A tethered snake robot needs an end piece that lets in its 9 mm cable and its air hose, stays dry inside at 0.5 bar and bears about 100 N when the robot is lifted by the cable's braid, tied to a 4 x 22 mm steel pin. From the last joint's 70 mm square flange face, it meets M3 inserts on a 40 mm square, a 30 mm seat 3.25 mm deep, a 5.5 mm dowel hole 27 mm off centre, a plain face to seal on and, 4.6 mm deep, the face of a round 26 mm contact board, whose one flat lies a quarter turn clockwise from the dowel hole and whose partner it holds 6.5 mm from it, with the flats in line; a sleeve's rubber cuff grips a 50 mm round from 45 to 54.5 mm aft. The cable gland is M16 x 1.5 with 15 mm of thread, the hose's fitting screws into a 7 x 12 mm insert and must draw air from under the sleeve, the flange screws are driven from behind, and two are built a year.

Most of this piece is passages, so it is printed in PA12. The flange and the back, where gland and fitting seal, are then milled, the gland's thread is tapped and the pores are sealed.

A 50 mm barrel carries the cuff. Behind it a 52 mm square end plate, 6 mm thick, keeps the cuff from sliding off, and ends 61 mm aft of the flange face. Holes of 6.2 mm in the plate's corners let the flange screws and their key pass.

Inside, a 23 mm chamber narrows to the gland's bore. The steel pin lies across that step, so a pull on the braid presses it onto solid material. The pin is round and its slot is flat and only 2 mm deep, so it is glued in: the glue keeps it there when the braid is slack, and spreads the load under it. 100 N on about 30 mm² is then 3 MPa.

The air has its own way, apart from the dry chamber. A 3 mm duct runs from the fitting to a groove 2.5 mm wide round the barrel's root, too narrow for the cuff to shut. Four small grooves lead on to the flange's corners.

The model, in CadQuery:

```python
"""Tail. +X points aft; the flange face, from which the brief measures, lies at x = -45, and the back at x = 16."""

import math
import cadquery as cq

PITCH = 90
SIDE = 70
CORNER = 5
END = PITCH / 2  # from a joint's axis to either flange face
BACK_X = 37.5
FLANGE_T = 9
PLAY = 0.25
LEAD_IN = 0.4
BOLT_SQUARE, SPIGOT_D, SPIGOT_H, OPENING_D = 40, 30, 3, 23  # the flange that all modules share
DOWEL_D, DOWEL_H, DOWEL_AT = 5, 2.5, 27  # clocks each module 90 degrees on
AIR_WAY = 2.5  # grooves that lead the sleeve's air past each flange to the tail
FLANGE_GRIP = 3.5
GROOVE_W = 3.4
GROOVE_H = 2
FLANGE_RING = 32
BOARD_T = 1.6
DISC_D = 26
DISC_LEDGE = 1.3
DISC_FLAT, DISC_CORNER, DISC_PLAY = 11.5, 2.2, 0.05  # a flat on the board and in its milled seat clocks it within 2 degrees, one way only
TARGET_H = 1.5
SPRING_PIN_H = 5
BARREL_D = 50
TAIL_L = 61
END_PLATE_W = 52
END_PLATE_T = 6
END_PLATE_R = 6
GLAND_D = 16
GLAND_PITCH = 1.5
VENT_AT = 13.5
VENT_INSERT_D = 7
VENT_INSERT_L = 12
DUCT_D = 3
ANCHOR_D = 4
ANCHOR_L = 22
ANCHOR_AT = 26
HALF = SIDE / 2
BASE_X = FLANGE_T - END  # back of the flange
END_X = TAIL_L - END  # back of the tail
SOCKET_AT = BACK_X - END + DISC_LEDGE + BOARD_T  # faces of the two flange boards, aft of the flange face
PLUG_AT = SOCKET_AT + TARGET_H + SPRING_PIN_H


def disc_outline(more=0.0):
    """The flange board, with its flat toward +X."""
    return (
        cq.Sketch()
        .circle(DISC_D / 2 + more)
        .push([(DISC_FLAT + more + DISC_D / 2, 0)])
        .rect(DISC_D, DISC_D, mode="s")
        .reset()
        .vertices(">X")
        .fillet(DISC_CORNER + more)
    )


def disc_seat(depth):
    """The room of a flange board's seat below z = 0, and the wire opening beyond its ledge."""
    seat = cq.Workplane("XY").placeSketch(disc_outline(DISC_PLAY)).extrude(-depth)
    opening = cq.Workplane("XY").placeSketch(disc_outline((OPENING_D - DISC_D) / 2)).extrude(-(depth + FLANGE_T))
    r = DISC_D / 2 + DISC_PLAY
    lead_in = cq.Solid.makeCone(r + LEAD_IN, r, LEAD_IN, cq.Vector(0, 0, 0), cq.Vector(0, 0, -1))
    return seat.union(opening).union(cq.Workplane(obj=lead_in))


def spigot_flange():
    """A forward flange: spigot, dowel, O-ring groove, the flange board's seat and four counterbored screw holes."""
    face = cq.Plane(origin=(-END, 0, 0), xDir=(0, 1, 0), normal=(-1, 0, 0))
    tip = cq.Plane(origin=(-END - SPIGOT_H, 0, 0), xDir=(0, 1, 0), normal=(-1, 0, 0))
    air_square = SIDE - CORNER * (2 - math.sqrt(2))
    flange = (
        cq.Workplane(face)
        .rect(SIDE, SIDE)
        .extrude(-FLANGE_T)
        .edges("|X")
        .fillet(CORNER)
        .rarray(air_square, air_square, 2, 2)
        .circle(AIR_WAY / 2)
        .cutBlind(-FLANGE_T)
    )
    for d, h, at in ((SPIGOT_D - 2 * DISC_PLAY, SPIGOT_H, 0), (DOWEL_D, DOWEL_H, -DOWEL_AT)):
        boss = cq.Workplane(face).pushPoints([(0, at)]).circle(d / 2).extrude(h)
        flange = flange.union(boss.faces("<X").edges().chamfer(LEAD_IN))
    groove_r = FLANGE_RING / 2 - 0.2
    groove = cq.Workplane(face).circle(groove_r + GROOVE_W).circle(groove_r).extrude(-GROOVE_H)
    seat = disc_seat(SPIGOT_H + PLUG_AT + BOARD_T).val().moved(cq.Location(tip))
    return (
        flange.cut(groove)
        .cut(cq.Workplane(obj=seat))
        .copyWorkplane(cq.Workplane("YZ", origin=(BASE_X, 0, 0)))
        .rarray(BOLT_SQUARE, BOLT_SQUARE, 2, 2)
        .cboreHole(3.4, 6.2, FLANGE_T - FLANGE_GRIP)
    )


end_plate = (
    cq.Workplane("YZ", origin=(END_X, 0, 0))
    .rect(END_PLATE_W, END_PLATE_W)
    .extrude(-END_PLATE_T)
    .edges("|X")
    .fillet(END_PLATE_R)
    .rarray(BOLT_SQUARE, BOLT_SQUARE, 2, 2)  # the flange's screws and their key pass here
    .circle(3.1)
    .cutBlind(-END_PLATE_T)
)
barrel = cq.Workplane("YZ", origin=(BASE_X, 0, 0)).circle(BARREL_D / 2).extrude(END_X - BASE_X)

tail = (
    spigot_flange()
    .union(end_plate)
    .union(barrel)
    .copyWorkplane(cq.Workplane("YZ", origin=(END_X, 0, 0)))
    .pushPoints([(0, 0)])
    .hole(GLAND_D - GLAND_PITCH)  # sintered at the core size, and tapped M16 x 1.5
    .pushPoints([(-VENT_AT, -VENT_AT)])  # the hose draws the air out of the sleeve through this duct
    .hole(VENT_INSERT_D, VENT_INSERT_L + 1)
    .pushPoints([(-VENT_AT, -VENT_AT)])
    .hole(DUCT_D, END_X - BASE_X)
)
tail = tail.cut(cq.Workplane("YZ", origin=(-END, 0, 0)).circle(OPENING_D / 2).extrude(ANCHOR_AT))
# the anchor pin lies across the chamber's floor
tail = tail.cut(
    cq.Workplane("XY", origin=(ANCHOR_AT - END, 0, 0)).box(ANCHOR_D, ANCHOR_L + PLAY, ANCHOR_D + PLAY)
)
# the duct opens into a groove round the barrel's root, too narrow for the cuff to shut
tail = tail.cut(
    cq.Workplane("YZ", origin=(BASE_X, 0, 0))
    .circle(BARREL_D / 2 + 1)
    .circle(VENT_AT * math.sqrt(2))
    .extrude(AIR_WAY)
)
# and four more lead from there to the flange's corners
tail = (
    tail.copyWorkplane(cq.Workplane("YZ", origin=(BASE_X, 0, 0)))
    .polarArray(BARREL_D / 2 - AIR_WAY, 45, 360, 4)
    .rect(HALF, AIR_WAY - 0.5, centered=(False, True))
    .cutBlind(-AIR_WAY)
)

result = tail
```
